- Gathers the water behind a floor robot's scrubbing brush and leads it to a suction outlet.
- Datum: robot centre on the floor; x left, y back, z up. It travels toward −y at 0.3 m/s.
- It sits in a slot of the cleaning head from y 17.5 to 24.7. The slot ends at x 114.5 on the left; on the right it slants from x −178 in front to −174 behind.
- The slot's lower edge is at z 9.8; cross walls in it end at z 15.8.
- Outlet: a hole of 15.6 × 4.6 mm about (−125, 21), in a roof whose underside is at z 30.5. Two cross walls leave 18.6 mm along x there.
- The robot's weight presses it about 1 mm onto the floor.
- Suction: about 1.1 kPa and 1.2 litres of air a second.
- The user pulls it out by hand to rinse it. Detergent, grit.
- 100,000 a year.

It must wipe, seal and bend out of its slot, so it is one EPDM moulding, which stands detergent. Two lips 1.2 mm thick form a channel 4.8 mm wide. The rear lip is whole and wipes. The front one has 22 notches, 1.6 wide and 2 mm high, which let water in.

The outlet lies near the right end, so air from the left has a long way. The channel starts 5.2 mm high there and grows to 13.8 mm at the outlet as it gathers air, so the speed stays up. A vent at each end keeps air moving in the corners.

Near the outlet, plain lips are too soft. They hang 13.8 mm free there, and at E = 4 MPa the suction of 1.1 kPa bends a free lip by 0.0011 × 13.8⁴ / (8 × 4 × 0.144) = 9 mm. They would meet after 2.4 mm each, wherever the channel is over 10 mm high, and the rear lip would then cover the notches. So the front lip has 16 studs on its inner face, one between each two notches wherever the channel is over 8 mm high: 3 mm long, 2 mm wide, from z 3 to 5. They hold the lips 3 mm apart there, so the notches stay open, and the soft lip bends off the mould's core.

A neck rises to the roof at z 30.5. Its bore of 15.8 × 4.5 mm carries 1.2 l/s at about 17 m/s, fast enough to drag water along. Beads of 0.3 mm along the sides and 0.55 mm round the neck hold it, and give way to a pull.

The model, in CadQuery:

```python
"""Squeegee."""

import cadquery as cq

WALL = 2.5
THIN = 2
UNDERSIDE = 7
FLOOR = UNDERSIDE + WALL
HEAD_BOTTOM = FLOOR + 0.3
HEAD_SHOULDER = 33
SQUEEGEE_X, SQUEEGEE_Y, RISER = (-174, 114), (17.5, 24.7), (-134, -116, 18.5, 23.5)
SQUEEGEE_TOP = HEAD_BOTTOM + 6
SQUEEGEE_LIP = 1.2
NOTCH_PITCH, NOTCH, CHANNEL_LOW, END_VENT = 13, (1.6, 2), 5, 3.5  # the squeegee's inlets, and its channel's height at the far end
STUD, STUD_Z, STUD_END = (2, 3), (3, 5), 39  # width and length, heights, and the x beyond which the channel is under 8 mm high and needs none

(x0, x1), (y0, y1), roof = SQUEEGEE_X, SQUEEGEE_Y, SQUEEGEE_TOP - THIN
plan = [(x0 - 4.2, y0), (x1 + 0.5, y0), (x1 + 0.5, y1), (x0 - 0.4, y1)]
neck_length, neck_width = RISER[1] - RISER[0], y1 - y0 - 0.5
neck_centre = ((RISER[0] + RISER[1]) / 2, (y0 + y1 - 0.1) / 2)


def block(xa, xb, ya, yb, za, zb):
    return cq.Workplane("XY").box(xb - xa, yb - ya, zb - za, centered=False).translate((xa, ya, za))


def neck(start, end, grow=0):
    return (
        cq.Workplane("XY", origin=(*neck_centre, start))
        .rect(neck_length + 2 * grow, neck_width + 2 * grow)
        .extrude(end - start)
    )


def side_profile(points):
    """A solid across the squeegee's width, from corners (x, z)."""
    return cq.Workplane("XZ", origin=(0, y1, 0)).polyline(points).close().extrude(y1 - y0)


# The channel grows toward the neck as it gathers air, so that the speed stays up all along it
falls = [(x0 - 9, CHANNEL_LOW + 1), (RISER[0], roof), (RISER[1], roof), (x1 + 5, CHANNEL_LOW)]
channel = side_profile([(x0 - 9, -1), *falls, (x1 + 5, -1)])
above = side_profile([
    (RISER[1] + 30, SQUEEGEE_TOP + 1),
    (RISER[1] + 30, SQUEEGEE_TOP - 1),
    (x1 + 5, CHANNEL_LOW + THIN),
    (x1 + 5, SQUEEGEE_TOP + 1),
])
inside = (
    cq.Workplane("XY")
    .polyline(plan)
    .close()
    .offset2D(-SQUEEGEE_LIP, "intersection")
    .extrude(SQUEEGEE_TOP)
)

body = (
    cq.Workplane("XY")
    .polyline(plan)
    .close()
    .extrude(SQUEEGEE_TOP)
    .cut(inside.intersect(channel))
    .cut(inside.intersect(above))
    .cut(block(x0, RISER[0] - 18, y0 + SQUEEGEE_LIP, y1 - SQUEEGEE_LIP, roof - 1, SQUEEGEE_TOP))
    .union(neck(SQUEEGEE_TOP, HEAD_SHOULDER - WALL))
    .cut(neck(roof - 1, HEAD_SHOULDER, -1.1))
)

# Beads round the neck and along the sides hold it in the head, from which it pulls out for cleaning
bead = (
    cq.Workplane("XY", origin=(*neck_centre, HEAD_SHOULDER - 7))
    .rect(neck_length, neck_width)
    .workplane(offset=0.8)
    .rect(neck_length + 1.1, neck_width + 1.1)
    .workplane(offset=1.2)
    .rect(neck_length + 1.1, neck_width + 1.1)
    .workplane(offset=1)
    .rect(neck_length, neck_width)
    .loft(ruled=True)
    .cut(neck(roof, HEAD_SHOULDER, -1))
)
body = body.union(bead)
for y, way in ((y0, -1), (y1, 1)):
    body = body.union(
        cq.Workplane("YZ", origin=(x0 + 5, 0, 0))
        .polyline([
            (y, HEAD_BOTTOM + 2),
            (y + way * 0.3, HEAD_BOTTOM + 2.5),
            (y + way * 0.3, HEAD_BOTTOM + 3.5),
            (y, HEAD_BOTTOM + 4.5),
        ])
        .close()
        .extrude(x1 - x0 - 10)
    )

# Water comes in by notches in the front lip, and air by a vent at each end
notches = (
    cq.Workplane("XY")
    .pushPoints([(x + NOTCH[0] / 2, y0 + 0.5) for x in range(x0 + 4, x1 - 6, NOTCH_PITCH)])
    .rect(NOTCH[0], 3)
    .extrude(NOTCH[1])
)
body = (
    body.cut(notches)
    .cut(block(x1 - 2, x1 + 1, y0 + SQUEEGEE_LIP, y1 - SQUEEGEE_LIP, 0, END_VENT))
    .cut(block(x0 - 6, x0 + 1, y0 + SQUEEGEE_LIP, y0 + SQUEEGEE_LIP + END_VENT, 0, NOTCH[1] + 0.5))
)

# Studs on the front lip, midway between notches, keep the suction from closing the lips
studs = [x + (NOTCH[0] + NOTCH_PITCH) / 2 for x in range(x0 + 4, STUD_END - 7, NOTCH_PITCH)]
result = body.union(
    cq.Workplane("XY", origin=(0, 0, STUD_Z[0]))
    .pushPoints([(x, y0 + SQUEEGEE_LIP * 0.75 + STUD[1] / 2) for x in studs])
    .rect(STUD[0], STUD[1] + SQUEEGEE_LIP / 2)
    .extrude(STUD_Z[1] - STUD_Z[0])
)
```
